Electrical insulation between the iron and the coils at the front half of a stepper's stator. 20,000 a year.
- Datum: the stack's end face and axis. The stack is 16 mm long, or 15.75 mm at the shortest; another insulator enters from its far end, equally deep.
- Iron: eight stems 3 mm wide, 45° apart. Slot backs form an octagon with flats 15.6 mm from the axis. The pole shoes' backs slope from 12.75 mm out at the stem to 11.84 mm out, 4.2 mm beside the pole's middle.
- Coils: 50 turns of 0.28 mm wire a pole, ten layers of five, wound under tension by a needle that comes through the slots' mouths from the bore.
- The wire must not slip inwards to the rotor.
- End cap: 5 mm of height over the stack, between a hub 23 mm across and octagon flats at 15.9 mm.
- The coils reach about 110 °C.

One moulding lines all eight slots and also serves as the coil former. PA6 is tough enough to be pushed into the slots and to take the wire's tension; at 110 °C it needs a heat-stabilised grade.

Eight liners hang 7.7 mm into the slots with 0.1 mm of play, so two insulators don't meet even in the shortest stack. They are 0.7 mm thick at the top and thin towards the tip, with 0.5° of draft on each face. They stay open towards the bore for the needle.

A bridge 0.7 mm high covers the end of each stem, and its edges are rounded to 0.6 mm so the wire bends without a sharp corner. Ten layers build 2.8 mm above it, so the outer wall and the inner lips rise 3.5 mm. The lips, 0.8 mm thick and 7.6 mm wide, keep the turns off the rotor. That leaves 1.5 mm below the cap's floor.

The part in CadQuery (millimetres):

```python
"""Front insulator. z = 0 lies on the stack; the liners hang into the slots, the wall and lips hold the coils' ends."""

import math
import cadquery as cq

SHEET = 0.5
STATOR_SHEETS = 32
STACK_LEN = STATOR_SHEETS * SHEET  # within half a sheet
POLES = 8
POLE_STEP = 360 / POLES
ROTOR_TEETH = 50
TOOTH_STEP = 360 / ROTOR_TEETH
POLE_TEETH = 6
TOOTH_W = 0.45  # at the tip
ROTOR_D = 22
AIR_GAP = 0.07  # 0.01 is left in a hot motor when every play and run-out lies one way
BORE_D = ROTOR_D + 2 * AIR_GAP  # honed to H6 in the stack
STEM_W = 3
SHOE_BACK = 12.75  # from the axis to where the stem meets its shoe; the iron behind each groove is wider than the teeth that it feeds
SHOE_TIP = 1.5  # thickness of the shoe at the slot's mouth
YOKE_FLAT = 15.6  # from the axis to the back of the slots
MOULD_DRAFT = 0.5
LINER, LINER_PLAY = 0.7, 0.1  # wall of the slot liners, and their play in the slots
LINER_R = 0.3
LINER_LEN = STACK_LEN / 2 - 0.3  # the two insulators don't meet in a short stack
BRIDGE_H, BRIDGE_R = 0.7, 0.6  # over the end of each stem
LIP_T, LIP_W = 0.8, 7.6  # keeps the coil off the rotor
WIRE_D = 0.28
LAYERS = 10
COIL_BUILD = LAYERS * WIRE_D
COIL_W = STEM_W + 2 * (LINER + LINER_PLAY)
WALL_H = BRIDGE_H + COIL_BUILD
WALL_OUT = YOKE_FLAT - LINER_PLAY


def polar(radius, angle):
    return radius * math.cos(math.radians(angle)), radius * math.sin(math.radians(angle))


def turned(point, angle):
    x, y = point
    c, s = polar(1, angle)
    return x * c - y * s, x * s + y * c


def slope(angle):
    return math.tan(math.radians(angle))


def octagon(flat, radius):
    """An octagon square to the poles, flat from the axis to each side."""
    corner = flat / math.cos(math.radians(POLE_STEP / 2))
    return cq.Sketch().regularPolygon(corner, POLES, POLE_STEP / 2).vertices().fillet(radius)


SHOE_HALF = (POLE_TEETH - 1) / 2 * TOOTH_STEP + math.degrees(TOOTH_W / BORE_D)
SHOE_EDGE = polar(BORE_D / 2, SHOE_HALF)
SHOE_HEEL = tuple(a + b for a, b in zip(SHOE_EDGE, polar(SHOE_TIP, POLE_STEP / 2)))
SHOE_SLOPE = (SHOE_BACK - SHOE_HEEL[0]) / (SHOE_HEEL[1] - STEM_W / 2)


def behind_shoe(y, inset):
    """The point at y on a line that lies inset behind the shoe of the pole on the x axis."""
    return SHOE_BACK + inset * math.hypot(1, SHOE_SLOPE) - (y - STEM_W / 2) * SHOE_SLOPE, y


def slot_side(inset):
    """Corners of the slot beside the pole on the x axis, inset from the iron: the stem's two roots, then the slot's back corner."""
    side, back = STEM_W / 2 + inset, YOKE_FLAT - inset
    return [behind_shoe(side, inset), (back, side), (back, back * slope(POLE_STEP / 2))]


def across_slot(points):
    """Half a slot's corners, continued by their mirror images at the next pole."""
    return points + [turned((x, -y), POLE_STEP) for x, y in points[-2::-1]]


def liner_outline():
    """One slot's liner, open toward the rotor."""
    iron, wire = (across_slot([behind_shoe(LIP_W / 2, inset), *slot_side(inset)]) for inset in (LINER_PLAY, LINER_PLAY + LINER))
    return iron + wire[::-1]


def lip_outline():
    back = LINER_PLAY + LINER
    front = back - LIP_T
    half = [behind_shoe(COIL_W / 2, front), behind_shoe(LIP_W / 2, front), behind_shoe(LIP_W / 2, back), behind_shoe(COIL_W / 2, back)]
    return half + [(x, -y) for x, y in half[::-1]]


def drafted(corners, height):
    """A wall that rises from z = 0 (or hangs, if height is negative) with the mould's draft on every face."""
    plan = cq.Sketch().polygon([*corners, corners[0]]).vertices().fillet(LINER_R)
    return cq.Workplane("XY").placeSketch(plan).extrude(height, taper=MOULD_DRAFT)


inside = (
    cq.Workplane("XY")
    .placeSketch(octagon(WALL_OUT - LINER, LINER_R))
    .extrude(WALL_H, taper=-MOULD_DRAFT)
)
insulator = (
    cq.Workplane("XY")
    .placeSketch(octagon(WALL_OUT, LINER_R))
    .extrude(WALL_H, taper=MOULD_DRAFT)
    .cut(inside)
)

bridge = (
    cq.Workplane("YZ")
    .workplane(offset=SHOE_BACK)
    .center(0, BRIDGE_H / 2)
    .rect(COIL_W, BRIDGE_H)
    .extrude(YOKE_FLAT - SHOE_BACK - LINER / 2)
    .faces(">Z")
    .edges("|X")
    .fillet(BRIDGE_R)
)
lip = drafted(lip_outline(), WALL_H)
liner = drafted(liner_outline(), -LINER_LEN)

for i in range(POLES):
    for feature in (bridge, lip, liner):
        insulator = insulator.union(feature.rotate((0, 0, 0), (0, 0, 1), i * POLE_STEP))

result = insulator
```
